- Fixes a charging socket on top of a cart's side rail, where people plug in daily.
- Datum: the rail's outer top edge, which runs along x; y inward, z up.
- Rail: 20 x 20 mm slotted profile. The slot in its outer face is at z = −10 and takes an M5 hammer nut.
- Socket: a moulded block 12 mm wide, 6.4 mm high and 26 mm long with 2 mm corners, lying along x over the rail's middle. Its mouth faces the rear and its cable leaves forward.
- The plug pushes and pulls along x with up to 20 N.
- Dry indoor use.
- Quantity: 20 a year.

A plug force acts about 15 mm above the rail's slot, so a plain tab on one screw could turn. The holder is therefore a hook: a 3 mm leg on the rail's outer face and a block on its top. One M5 screw pulls the leg in, and the top face keeps it from turning.

The block closes round the socket in a loop, with an opening of 12.3 x 6.7 mm. The 0.15 mm a side is room for glue. Floor and roof are 1.35 mm thick; the force runs along the socket, so they bend little.

Along the rail the holder is 14 mm long. That gives the screw head a full seat, and leaves the socket's mouth and cable end free at both sides.

In a mould, the screw hole across the loop would need a slide. Sintered from PA12 powder it needs no tool.

The model, in build123d:

```python
"""Socket holder. Hooks over the rail's outer top edge, which runs along x through the origin."""

from build123d import *

PROFILE = 20
M5_CLEAR = 5.5
THICK = 3
HOLDER_W = 14
HOLDER_WALL = 1.5
SOCKET_W = 12
SOCKET_H = 6.4

top = SOCKET_H + 2 * HOLDER_WALL
with BuildPart() as holder:
    with BuildSketch(Plane.YZ) as side:
        Polygon((-THICK, 2 - PROFILE), (0, 2 - PROFILE), (0, 0), (PROFILE - 2, 0), (PROFILE - 2, top), (-THICK, top), align=None)
        fillet(side.vertices().group_by(Axis.Y)[-1], HOLDER_WALL)
        with Locations((PROFILE / 2, top / 2)):
            RectangleRounded(SOCKET_W + 0.3, SOCKET_H + 0.3, 2, mode=Mode.SUBTRACT)
    extrude(amount=HOLDER_W / 2, both=True)
    with Locations(Location((0, 0, -PROFILE / 2), (90, 0, 0))):
        Hole(M5_CLEAR / 2)

result = holder.part
```
